- Carries the hinge of an oven door on the left of the case front.
- Datum: the case's front face, at the door's mid-height.
- Hinge axis: upright, 54 in front of the face. Two pins, 7.92 across, one above and one below.
- The hinged frame's arms have their outer faces 157 above and below the middle. The lower one rests on a 1.5 mm washer; the upper one needs the same gap.
- Fixing points: M8 threads in a bar behind the face, 96 above and below the middle.
- The flat strip of case front is 34 wide, with the hinge axis 16 from its outer edge.
- Load: clamping pulls 1 kN forwards at each pin. The open door weighs about 100 N, 200 from the axis. No yielding.
- Hands touch it. 400 a year.

Both pins must share one axis, so the two ears are ends of a single piece: 9.53 mm S355 plate, laser cut 25.4 wide and bent to a C. It sits within the 34 mm strip. The ears' inner faces are 317 apart, which gives 1.5 at each arm.

The weak place is the bolt hole, 67 mm from the ear's middle. With a 9 mm hole, 1,000 x 67.3 / (16.4 x 9.53² / 6) = 271 MPa, 0.76 of yield. An 8 mm plate would reach about 380 MPa and fail, and mild steel would yield too.

The bends have an inner radius of 19, twice the thickness, so that the outer skin doesn't crack. The ears end 11 beyond the pin axis, with 9 mm corner radii. The 8 mm pin holes are reamed after bending, in line. Long edges are broken by 0.3, then the bracket is painted with the pin holes plugged: a coat of 0.05 would take 0.10 from their width, and the pins have only 0.08 of clearance.

CAD program (CadQuery, mm):

```python
"""Hinge bracket."""

import cadquery as cq

EDGE_BREAK, SHORT_EDGE = 0.3, 50  # the edges of the holes are shorter, and stay square
M8_CLEAR = 9
PIVOT_Y = -54
YOKE_HALF = 157
YOKE_TAIL = 11
THRUST_GAP = 1.5  # a washer fills it under the lower arm; over the upper arm it is play
BAR_W, BAR_T, EAR_R, BOLT_Z = 25.4, 9.53, 19, 96
EAR_TOP = YOKE_HALF + THRUST_GAP + BAR_T
PIN_HOLE = 8

tip = PIVOT_Y - YOKE_TAIL

inside = (
    cq.Workplane("XY", origin=(0, tip, 0))
    .box(BAR_W, -tip - BAR_T, 2 * (EAR_TOP - BAR_T), centered=(True, False, True))
    .edges("|X and >Y")
    .fillet(EAR_R)
)
pin_hole = cq.Workplane("XY", origin=(0, PIVOT_Y, 0)).circle(PIN_HOLE / 2).extrude(EAR_TOP, both=True)
bolt_holes = cq.Workplane("XZ").pushPoints([(0, -BOLT_Z), (0, BOLT_Z)]).circle(M8_CLEAR / 2).extrude(BAR_T)

bracket = (
    cq.Workplane("XY", origin=(0, tip, 0))
    .box(BAR_W, -tip, 2 * EAR_TOP, centered=(True, False, True))
    .edges("|X and >Y")
    .fillet(EAR_R + BAR_T)
    .cut(inside)
    .edges("|Z and <Y")
    .fillet(9)
    .cut(pin_hole)
    .cut(bolt_holes)
)

# the break runs on from the long edges around the bends and the ears
result = bracket.edges("|Z").filter(lambda e: e.Length() > SHORT_EDGE).chamfer(EDGE_BREAK)
```
